- Positions a backlight on a thermostat's circuit board while it is soldered, and keeps an elastomer connector upright until the display is clamped on to it.
- Datum: board centre, front face; z toward the display, mm.
- Backlight: 58.8 x 33.6 x 2.5, centred at (0, 7.1), with a tab 9 wide that projects 4 beyond its left edge at y 7.1.
- Connector: 56 x 2, 5.5 high when free, soft-sided, centred at (0, 26.4).
- Board: 1.6 thick, with 2.0 holes at (±31.8, −7).
- Display glass: 61.4 x 40, centred at (0, 8.7), back at z 3.2. Nothing rigid may touch it.
- Screw bosses of 4.6 diameter stand at (±33.3, 20).
- A soft pad presses lightly toward the board along the lower edge.
- Indoor electronics; 100,000 a year, fitted by hand.

An open frame does both jobs in one piece. It is moulded in flame-retardant ABS, parted at the face that lies on the board. At 2.5 high it is level with the backlight and stops 0.7 short of the glass.

The outline follows the 61.4 x 40 glass, which clears the screw bosses by 0.3, and bulges on the left round the backlight's tab. The backlight's pocket has 0.2 of play a side, leaving side walls of about 1.1.

The connector's slot also has 0.2 a side, but four small nibs narrow it to 1.8. They pinch the soft 2.0 strip by 0.1 on each face, enough to hold it upright while leaving most of its length free to be squeezed.

Two pegs of 2.08 diameter press into the 2.0 holes, so no screw or glue is needed. They pass through the board by 0.4, and their ends are chamfered for entry.

The model, in CadQuery:

```python
"""LCD holder. Pegged into the board, it places the backlight for soldering and carries the contact strip. It stops short of the glass."""

import cadquery as cq

DRAFT = 1
PLAY = 0.2  # a side, between mouldings
RIB = 1.0
GLASS_W = 61.4
GLASS_H = 40
GLASS_Y = 8.7
LIGHT_W = 58.8
LIGHT_H = 33.6
LIGHT_Y = 7.1
LIGHT_T = 2.5
LED_TAB_L, LED_TAB_W = 4, 9  # the LEDs sit in a tab beside the window
CONTACT_L = 56
CONTACT_W = 2
CONTACT_Y = 26.4
HOLDER_PEGS, HOLDER_PEG_D = [(side * 31.8, -7) for side in (-1, 1)], 2
BOARD_T = 1.6


def rounded_block(w, h, r, z1, taper=0, x=0, y=0):
    """A rounded rectangle, w by h at z = 0, that narrows by its draft toward z1."""
    outline = cq.Sketch().rect(w, h).vertices().fillet(r)
    return cq.Workplane("XY", origin=(x, y, 0)).placeSketch(outline).extrude(z1, taper=taper)


def light_block(margin=0):
    window = rounded_block(LIGHT_W + 2 * margin, LIGHT_H + 2 * margin, 0.3 + margin, LIGHT_T, y=LIGHT_Y)
    tab = rounded_block(
        2 * (LED_TAB_L + margin), LED_TAB_W + 2 * margin, 0.3 + margin, LIGHT_T, x=-LIGHT_W / 2, y=LIGHT_Y
    )
    return window.union(tab)


holder = rounded_block(GLASS_W, GLASS_H, 0.8, LIGHT_T, DRAFT, y=GLASS_Y)
holder = holder.union(
    rounded_block(2 * (LED_TAB_L + 1.4), LED_TAB_W + 2.8, 1.5, LIGHT_T, DRAFT, x=-LIGHT_W / 2, y=LIGHT_Y)
)
holder = holder.union(cq.Workplane("XY").pushPoints(HOLDER_PEGS).circle(HOLDER_PEG_D).extrude(1.2 * RIB))

nibs = (  # nibs grip the strip
    cq.Workplane("XY", origin=(0, CONTACT_Y, 0))
    .rarray(CONTACT_L / 2, CONTACT_W + 2 * PLAY, 2, 2)
    .slot2D(2, 3 * PLAY)
    .extrude(LIGHT_T)
)
contact = rounded_block(CONTACT_L + 2 * PLAY, CONTACT_W + 2 * PLAY, PLAY, LIGHT_T, y=CONTACT_Y).cut(nibs)
holder = holder.cut(light_block(PLAY)).cut(contact)

pegs = cq.Workplane("XY").pushPoints(HOLDER_PEGS).circle(HOLDER_PEG_D / 2 + 0.04).extrude(-BOARD_T - 0.4)
holder = holder.union(pegs).faces("<Z").edges().chamfer(0.3)

result = holder
```
